This is the moving half of a joint that lets a drone's arm fold 100° down. Datum: the joint face and the arm's axis, x outward, z up, in mm.

The fixed half has a flat face at x 0, and below it a fork 15.2 wide and 28 across, from its floor at x -8 to x 7.5; that floor should stop the folded arm. A 6 mm pivot crosses at z -30 in a bush 8 x 14. Washers of 14.5 x 1.5 lie on both sides, and the fork squeezes them with 2.5 kN. A hook 9.6 wide drops over a 6 mm cross pin at x 8, z 32, which you carry.

The arm is a 40 mm carbon tube that starts at x 11, with a 4 mm hole on top at x 28, y 9. Three leads up to 4.5 mm pass through.

Flight bends the joint upward with 106 N m. Wet, dirty, 1,800 a year.

Upward bending presses the faces together on top and pulls at the pivot below. I relieve the face by 0.3 mm under z 12, so that it bears only high up. The lever is then at least 42 mm and the pull at most 2.5 kN.

The tongue is 12 mm wide: with two washers it fills 15 of the fork's 15.2 mm. Its eye is 15 mm across, just larger than the washers. Beside the bush about 78 mm² remains, so the pull makes 32 MPa. Milled 7075-T6, anodised, leaves ample margin for knocks.

A heel on the tongue is cut at the angle that meets the fork's floor at 100°.

The tube sits 59 mm deep in a slit sleeve of 46 mm. Two M4 screws clamp it, and a set screw in the tube's hole keeps it from turning. The bore narrows to 34 mm as the tube's stop, with a chamfer where the leads bend.

On top, two cheeks 10 mm apart hold the cross pin and let the hook in between.

CAD program (FreeCAD, mm):

```python
"""Folding hinge."""

import math
import FreeCAD as App
import Part
from FreeCAD import Vector


def sin(degrees): return math.sin(math.radians(degrees))


def cos(degrees): return math.cos(math.radians(degrees))


SIDES = (1, -1)
X, Y = Vector(1, 0, 0), Vector(0, 1, 0)
CLEAR = {3: 3.4, 4: 4.5, 5: 5.5, 6: 6.6}  # ISO 273 clearance holes
LEAD_IN = 0.5
TUBE_D = 40
DOG_D = 4
SLEEVE_D, SLEEVE_L, FLANGE_D, FLANGE_T = 46, 70, 50, 6
TUBE_STOP, CABLE_BORE, CABLE_CHAMFER = 11, 34, 1
FACE_Z, FACE_RELIEF = 12, 0.3  # the joint faces bear only above this height, far from the pivot
HINGE_DOG = (28, 9)
RIB_W, RIB_BLEND, FACET_Z = 12, 8.5, -23.5
LUG_X, LUG_L, LUG_Z, LUG_SCREW_Z, LUG_ROOT = (32, 65.5), 9, -33, -28, 4.5
SLIT, SAW_D, SLIT_END = 1.5, 40, 34
PIVOT_Z, KNUCKLE_R, KNUCKLE_L, KNUCKLE_W, KNUCKLE_TOP = -30, 7.5, 14, 28, -19.4
KNUCKLE_RELIEF, KNUCKLE_FLAT, SLOT_CORNER = 8, 0.5, 3
FOLD = 100
PIN_D = 6
BUSH_D = 8
LATCH_Z = 32
CATCH_X = 8
CHEEK_R, CHEEK_GAP, PAD_Z, PAD_L = 6, 10, 25, 34


def side_prism(points, reach):
    """A solid from its (x, z) corners, reaching equally far to both sides."""
    corners = [Vector(x, -reach, z) for x, z in points]
    return Part.Face(Part.makePolygon(corners + corners[:1])).extrude(Y * (2 * reach))


def edges_at(solid, *spots):
    """The edges along y whose middles are at the given (x, z) spots."""
    return [e for e in solid.Edges
            if any(e.CenterOfMass.distanceToPoint(Vector(x, 0, z)) < 0.01 for x, z in spots)]


def cross_hole(d, x, z):
    """A cylinder along y, through the whole sleeve."""
    return Part.makeCylinder(d / 2, SLEEVE_D, Vector(x, -SLEEVE_D / 2, z), Y)


def sleeve_section(d, below, above=None):
    """The hinge seen along the arm: a round with a rib (width, depth) below, and one above."""
    r = d / 2

    def left(p):
        return Vector(p.x, -p.y, p.z)

    def rib(width, depth):
        """Where the rib's blend leaves the round, and the rib's outline."""
        y = width / 2 + RIB_BLEND
        z = math.copysign(math.sqrt((r + RIB_BLEND) ** 2 - y ** 2), depth)
        centre = Vector(0, y, z)
        to_rib = Vector(0, -1, 0)
        to_round = centre * (-1 / (r + RIB_BLEND))
        to_middle = (to_rib + to_round).normalize()
        start = centre + to_round * RIB_BLEND
        middle = centre + to_middle * RIB_BLEND
        end = centre + to_rib * RIB_BLEND
        corner = Vector(0, width / 2, depth)
        return start, [Part.Arc(start, middle, end),
                       Part.LineSegment(end, corner),
                       Part.LineSegment(corner, left(corner)),
                       Part.LineSegment(left(corner), left(end)),
                       Part.Arc(left(end), left(middle), left(start))]

    low, outline = rib(*below)
    if above:
        high, upper = rib(*above)
        outline.append(Part.Arc(left(low), Vector(0, -r, 0), left(high)))
        outline += upper[::-1]
        outline.append(Part.Arc(high, Vector(0, r, 0), low))
    else:
        outline.append(Part.Arc(left(low), Vector(0, 0, r), low))
    return Part.Face(Part.Wire([curve.toShape() for curve in outline]))


def hinge_half(lug, cheek_x):
    """What both halves share. lug: width and depth at the pivot."""
    rib, cheeks = (RIB_W, LUG_Z), (KNUCKLE_W, LATCH_Z + CHEEK_R)
    pieces = []
    for start, end, section in ((0, FLANGE_T, sleeve_section(FLANGE_D, lug, cheeks)),
                                (FLANGE_T, KNUCKLE_L, sleeve_section(SLEEVE_D, lug, cheeks)),
                                (KNUCKLE_L, PAD_L, sleeve_section(SLEEVE_D, rib, cheeks)),
                                (PAD_L, SLEEVE_L, sleeve_section(SLEEVE_D, rib))):
        section.translate(X * start)
        pieces.append(section.extrude(X * (end - start)))
    half = pieces[0].multiFuse(pieces[1:]).removeSplitter()

    # seen from the side: cheeks above, clamp lugs below
    reach = abs(cheek_x) + CHEEK_R
    top = LATCH_Z + CHEEK_R
    bottom = PIVOT_Z - 2 * KNUCKLE_R
    (a, b), (c, d) = [(x - LUG_L / 2, x + LUG_L / 2) for x in LUG_X]
    side = side_prism([(-KNUCKLE_L, top), (reach, top), (reach, PAD_Z), (d, PAD_Z),
                       (d, LUG_Z), (c, LUG_Z), (c, FACET_Z),
                       (b, FACET_Z), (b, LUG_Z), (a, LUG_Z), (a, FACET_Z),
                       (KNUCKLE_L, FACET_Z), (KNUCKLE_L, bottom), (-KNUCKLE_L, bottom)], FLANGE_D)
    side = side.makeFillet(CHEEK_R, edges_at(side, (reach, top)))
    side = side.makeFillet(LUG_ROOT, edges_at(side, (reach, PAD_Z), (KNUCKLE_L, FACET_Z),
                                              (a, FACET_Z), (b, FACET_Z), (c, FACET_Z)))
    half = half.common(side).removeSplitter()

    # room for the latch
    half = half.cut(Part.makeBox(PAD_L, CHEEK_GAP, 4 * CHEEK_R, Vector(0, -CHEEK_GAP / 2, PAD_Z)))
    half = half.cut(cross_hole(PIN_D, cheek_x, LATCH_Z))
    # tapped for the screw that clocks the tube
    half = half.cut(Part.makeCylinder(DOG_D / 2, PAD_Z, Vector(HINGE_DOG[0], HINGE_DOG[1], 0)))
    # the leads bend over this edge
    half = half.cut(Part.makeCone(CABLE_BORE / 2 + CABLE_CHAMFER, CABLE_BORE / 2, CABLE_CHAMFER, Vector(0, 0, 0), X))
    # tube seat with its lead-in, and the cable way
    half = half.cut(Part.makeCylinder(CABLE_BORE / 2, SLEEVE_L, Vector(0, 0, 0), X))
    half = half.cut(Part.makeCylinder(TUBE_D / 2, SLEEVE_L - TUBE_STOP, Vector(TUBE_STOP, 0, 0), X))
    half = half.cut(Part.makeCone(TUBE_D / 2, TUBE_D / 2 + LEAD_IN, LEAD_IN, Vector(SLEEVE_L - LEAD_IN, 0, 0), X))

    saw_z = -TUBE_D / 2 + 1 - SAW_D / 2
    saw = Part.makeCylinder(SAW_D / 2, SLIT, Vector(SLIT_END, -SLIT / 2, saw_z), Y)
    saw = saw.fuse(Part.makeBox(SLEEVE_L, SLIT, SAW_D, Vector(SLIT_END, -SLIT / 2, saw_z - SAW_D / 2)))
    half = half.cut(saw)

    for x in LUG_X:
        half = half.cut(cross_hole(4, x, LUG_SCREW_Z))
        half = half.cut(Part.makeCylinder(CLEAR[4] / 2, SLEEVE_D, Vector(x, 0, LUG_SCREW_Z), Y))
        half = half.cut(Part.makeCylinder(4, SLEEVE_D, Vector(x, RIB_W / 2, LUG_SCREW_Z), Y))
    return half


def knuckle(wide):
    """The eye round the pivot, with a small flat toward the joint face."""
    eye = Part.makeCylinder(KNUCKLE_R, wide, Vector(0, -wide / 2, PIVOT_Z), Y)
    return eye.cut(Part.makeBox(2 * KNUCKLE_R, 2 * wide, KNUCKLE_R,
                                Vector(-KNUCKLE_R, -wide, PIVOT_Z + KNUCKLE_R - KNUCKLE_FLAT)))


heel = [(KNUCKLE_RELIEF * sin(FOLD - 90) + along * cos(FOLD - 90),
         -KNUCKLE_RELIEF * cos(FOLD - 90) + along * sin(FOLD - 90)) for along in (3, 16)]
half = hinge_half((RIB_W, PIVOT_Z - KNUCKLE_R - 1), CATCH_X)
relief_z = PIVOT_Z + KNUCKLE_R - KNUCKLE_FLAT
half = half.cut(Part.makeBox(2 * FACE_RELIEF, 2 * FLANGE_D, FACE_Z - relief_z,
                             Vector(-FACE_RELIEF, -FLANGE_D, relief_z)))
half = half.fuse(knuckle(RIB_W)).removeSplitter()

# the heel meets the fork's floor when the arm is folded
outline = [(0, -2 * KNUCKLE_R), (heel[1][0], -2 * KNUCKLE_R), *heel[::-1], (0, -KNUCKLE_R)]
half = half.cut(side_prism([(x, PIVOT_Z + z) for x, z in outline], RIB_W))

# room for the fork
for s in SIDES:
    room = Part.makeBox(KNUCKLE_RELIEF, KNUCKLE_W, 4 * KNUCKLE_R,
                        Vector(0, s * (RIB_W + KNUCKLE_W) / 2 - KNUCKLE_W / 2, KNUCKLE_TOP - 4 * KNUCKLE_R))
    room = room.makeFillet(SLOT_CORNER, [e for e in room.Edges if abs(e.Length - KNUCKLE_RELIEF) < 0.01])
    half = half.cut(room)
half = half.cut(cross_hole(BUSH_D, 0, PIVOT_Z))

result = half.removeSplitter()
Part.show(result)
```
